This gasket keeps coolant spray and dust (IP65) out of the rear cap of a servo motor, between a flat metal housing face and a plastic cap held by only four M4 screws. Measured from the motor's axis, both faces are octagons about 172 mm across the flats. The cap's hollow reaches 77 mm out at most flats, 78 mm at the corners, 80.6 mm just beside them and 82 mm over a 38 mm width at the top; the housing is notched in to 80 mm at four alternate corners. At the other four corners, on an 86.5 mm radius, feet of 8.4 mm diameter on the cap hold the faces 0.8 mm apart. A grommet on the housing reaches out to 71.2 mm. We need 6,000 a year.

Four small screws in a plastic rim can't squeeze solid rubber evenly over half a metre of joint, so I use soft closed-cell foam, cut on a steel-rule die. It is 1.2 mm thick and the cap's feet stop it at 0.8, a squeeze of one third wherever the screws are.

The outline is 171 mm across the flats, just inside the cap's rim. The bore is 150 mm: it passes the grommet, yet lies inside the cap's edge at every point. The tightest places are beside the notched corners, where only about 1.5 mm of width is squeezed, and the top, with 3.5 mm.

Four 8.6 mm holes clear the feet. Only 1.3 mm of foam is left outside them, but the 4 mm that is squeezed inside them does the sealing.

CAD program (CadQuery, mm):

```python
"""Cap gasket."""

import math
import cadquery as cq

BODY_R = 4
CORNER = 22.5
BOLT_R = 86.5
FACE_BOLTS = CORNER
ROOM_R = 77
CAP_RIM_FLATS = 171.6
CAP_FOOT_D, CAP_GASKET_T = 8.4, 1.2  # four feet bear on the housing and set the foam's squeeze


def polar(r, angle):
    return r * math.cos(math.radians(angle)), r * math.sin(math.radians(angle))


def octagon(flats, height):
    """The body's outline, as a plate of the given height."""
    corner_r = flats / 2 / math.cos(math.radians(CORNER))
    return (
        cq.Workplane("XY")
        .polyline([polar(corner_r, CORNER + 45 * i) for i in range(8)])
        .close()
        .extrude(height)
        .edges("|Z")
        .fillet(BODY_R)
    )


result = (
    octagon(CAP_RIM_FLATS - 0.6, CAP_GASKET_T)
    .faces(">Z")
    .workplane(origin=(0, 0, 0))
    .hole(2 * (ROOM_R - 2))
    .polarArray(BOLT_R, FACE_BOLTS, 360, 4)
    .hole(CAP_FOOT_D + 0.2)
)
```
